- Job: on the right of an indoor robot base, joins deck, floor plate and rear bridge, and holds the pivot of a rocker that carries the drive wheel.
- Datum: x outward from the centreline, y rearward from the wheel axle, z up from the floor (mm).
- Deck: underside z 166; M6 screws from above at x 115, y −122, −48, 50, 118, and at x 122, y ±140.
- Floor plate: top z 34; M5 from below at x 115, y −69, −39.
- Rear bridge: top z 86.3; M6 from below at x 122, y 126, 174.
- Front bridge: the ends of its upright web, z 54 to 76 and out to x 98, bear on this part's front edge at y −100.
- Pivot: 14 mm shaft spigot at y −75, z 116; its clamp sleeve bears at x 98.
- The 30 mm wide rocker swings outboard, centred on x 115. Its buffer (y −24, top z 156) must land on this part after rising about 7 mm.
- Motor leads pass inward near y 0, up to z 105.
- Load: 295 N from above; about 260 N up at the pivot.
- 1,500 a year, indoors.

Three seats at different heights and one accurate hole suit a single bent sheet: S235, 2.66 mm, laser cut and folded into a channel.

- **Flanges outward.** They reach x 132, so every screw lands on a flange, in a clinch nut. The top flange also stops the buffer: its underside is at z 163.3, 7.3 mm above the buffer's tip.
- **Two posts and an arch.** A leg stands on the floor plate from y −80 to −28, and a heel on the bridge from y 108 to 184. Between them the web ends at z 106, which leaves the motor's leads free.
- **Pivot hole.** It is 14 mm, finished to H7, because it aims the wheel. Its bearing stress is 260 / (14 × 2.66) = 7 MPa.
- **Windows.** Two oblong ones, 60 × 26 and 56 × 30 mm, lighten the web.

CAD program (CadQuery, mm):

```python
"""Right side frame. Here +x is the robot's left, so the part lies at -x; the brief's x, outward, is this x with its sign changed."""

import cadquery as cq

THICK = 2.28
FLOOR_TOP = 34
CASTER_H = 84
CASTER_PITCH = 48
CASTER_Y = 150
REAR_CASTER_X = 98
BRIDGE_TOP = CASTER_H + THICK
FRONT_WEB_Y = -100
FRAME_X, FRAME_EDGE, FRAME_T, FRAME_R = 98, 132, 2.66, 2.6  # a side frame's outer face and the edge of its flanges
FRAME_TOP_YS, FRAME_LEG_YS, FRAME_HEEL_YS, FRAME_ARCH_Z = (-158, 160), (-80, -28), (108, 184), 106
FRAME_SCREW_X, FRAME_SCREW_YS, DECK_SCREW_YS, FRAME_WINDOWS = 115, (-69, -39), (-122, -48, 50, 118), [((60, 26), (8, 133)), ((56, 30), (122, 128))]
DECK_Z = 166
PIVOT_Y = -75
PIVOT_Z = 116
SPIGOT_D = 14
POST_X = 122
POST_Y = 140
SIDES = (-1, 1)
CLINCH = {3: (4.2, 6.3, 1.5), 4: (5.4, 7.9, 2), 5: (6.4, 8.7, 2), 6: (8.7, 11, 4)}  # self-clinching nuts: hole, body, height

POSTS = [(POST_X, side * POST_Y) for side in SIDES]
REAR_CASTER_SCREWS = [(REAR_CASTER_X + CASTER_PITCH / 2, CASTER_Y + k * CASTER_PITCH / 2) for k in SIDES]
DECK_SCREWS, FRAME_SCREWS = ([(FRAME_SCREW_X, y) for y in ys] for ys in (DECK_SCREW_YS, FRAME_SCREW_YS))


def channel(foot, y):
    """A bent channel from y = 0 to that y, open outward, with its lower flange standing on foot."""
    inner, start, length = FRAME_X - FRAME_T, min(0, y), abs(y)
    outside = (
        cq.Workplane("XY", origin=(inner, start, foot))
        .box(FRAME_EDGE - inner, length, DECK_Z - foot, centered=False)
        .edges("|Y and <X")
        .fillet(FRAME_R + FRAME_T)
    )
    inside = (
        cq.Workplane("XY", origin=(FRAME_X, start, foot + FRAME_T))
        .box(FRAME_EDGE - FRAME_X, length, DECK_Z - foot - 2 * FRAME_T, centered=False)
        .edges("|Y and <X")
        .fillet(FRAME_R)
    )
    return outside.cut(inside)


def make_left_side_frame():
    """A channel under the deck and two posts: a leg on the floor plate, an arch over the motor's leads, and a heel on the rear bridge."""
    (front, rear), leg, heel = FRAME_TOP_YS, FRAME_LEG_YS, FRAME_HEEL_YS
    side = [(front, DECK_Z), (front, DECK_Z - 20), (FRONT_WEB_Y, 106), (FRONT_WEB_Y, 56), (leg[0], 44), (leg[0], FLOOR_TOP), (leg[1], FLOOR_TOP), (leg[1], FRAME_ARCH_Z),
            (heel[0], FRAME_ARCH_Z), (heel[0], BRIDGE_TOP), (heel[1], BRIDGE_TOP), (heel[1], FRAME_ARCH_Z), (rear, DECK_Z - 20), (rear, DECK_Z)]
    profile = cq.Workplane("YZ").polyline(side).close().extrude(FRAME_EDGE)
    for (y, z), radius in zip(side, [0, 6, 10, 3, 3, 0, 0, 12, 6, 0, 0, 6, 6, 0]):
        if radius:
            profile = profile.edges(cq.selectors.NearestToPointSelector((FRAME_EDGE / 2, y, z))).fillet(radius)

    frame = channel(FLOOR_TOP, front).union(channel(BRIDGE_TOP, heel[1])).intersect(profile)
    frame = frame.edges("|Z").edges(">X").fillet(4)

    for size, at in FRAME_WINDOWS:
        frame = frame.cut(cq.Workplane("YZ").pushPoints([at]).slot2D(*size).extrude(FRAME_X))
    # H7 for the pivot shaft
    frame = frame.cut(cq.Workplane("YZ").pushPoints([(PIVOT_Y, PIVOT_Z)]).circle(SPIGOT_D / 2).extrude(FRAME_X))

    for z, places, d in ((DECK_Z - FRAME_T, DECK_SCREWS + POSTS, 6), (BRIDGE_TOP, REAR_CASTER_SCREWS, 6), (FLOOR_TOP, FRAME_SCREWS, 5)):
        frame = frame.cut(cq.Workplane("XY", origin=(0, 0, z)).pushPoints(places).circle(CLINCH[d][0] / 2).extrude(FRAME_T))
    return frame


result = make_left_side_frame().mirror("YZ")
```
